Four of these hold the top plate of a small drone above its ABS guard, so 8,000 a year.

Take the guard's top face as zero. The top plate's underside is at +15 mm. The guard goes down to -8 mm, where a 2 mm bottom plate lies against it. At each position the guard offers a boss about 6 mm across to build into.

One M2 screw comes from above and reaches 3.5 to 4.2 mm past the top plate's underside. Another, 6 mm long, comes from below through the bottom plate. Both are driven to 0.15 N m, which pulls about 375 N. The part must not turn while they are driven, and the lower screw must hold the guard firmly without ever crushing it. Every gram counts.

Not turning and not crushing shape this part. It is turned from aluminium hexagon bar, so the bar itself supplies the flats. A collar 4.5 mm across flats and 1 mm thick sinks into the guard and stops rotation. Its corners measure 5.2 mm, inside the 6 mm boss.

Above the collar stands a 3.5 mm round post, 15 mm long. Below, a 3.5 mm spigot reaches 7.8 mm down, 0.2 mm short of the guard's underside. The lower screw squeezes the ABS between collar and bottom plate, and if overdriven it pulls the plate against the spigot instead of crushing the boss.

Both ends are tapped M2, 6 mm deep, and a 1.6 mm hole runs right through. At the thread the section is π/4 x (3.5² - 2²) = 6.5 mm², so 375 N gives 58 MPa, far below the 275 MPa or so at which 6061-T6 yields.

The part in FreeCAD (millimetres):

```python
"""Standoff. Stands on z = 0, the guard's deck; collar and spigot reach so far down into a boss."""

import math

import FreeCAD as App
import Part
from FreeCAD import Vector

BAY = 23  # clear height between the two plates
M2 = 2
M2_CORE = 1.6
GUARD_H = 8
POST_D, POST_L, POST_CHAMFER = 3.5, BAY - GUARD_H, 0.1
POST_THREAD = 6
COLLAR_AF = 4.5
COLLAR_T = 1
BAY_SPIGOT_D = POST_D
SPIGOT_SHORT = 0.2
BAY_SPIGOT_L = GUARD_H - SPIGOT_SHORT
spigot_d = BAY_SPIGOT_D
spigot_l = BAY_SPIGOT_L

post = Part.makeCylinder(POST_D / 2, POST_L)
spigot = Part.makeCylinder(spigot_d / 2, spigot_l, Vector(0, 0, -spigot_l))
post = post.fuse(spigot).removeSplitter()
circles = sorted((e for e in post.Edges if isinstance(e.Curve, Part.Circle)), key=lambda e: e.CenterOfMass.z)
post = post.makeChamfer(POST_CHAMFER, [circles[end] for end in (0, -1)])

corner_r = COLLAR_AF / 2 / math.cos(math.pi / 6)
corners = [
    Vector(corner_r * math.cos(i * math.pi / 3), corner_r * math.sin(i * math.pi / 3), 0)
    for i in range(6)
]
collar = Part.Face(Part.makePolygon(corners + corners[:1])).extrude(Vector(0, 0, -COLLAR_T))
post = post.fuse(collar).removeSplitter()

post = post.cut(Part.makeCylinder(M2_CORE / 2, spigot_l + POST_L, Vector(0, 0, -spigot_l)))
for z in (POST_L - POST_THREAD, -spigot_l):
    post = post.cut(Part.makeCylinder(M2 / 2, POST_THREAD, Vector(0, 0, z)))

result = post.removeSplitter()
Part.show(result)
```
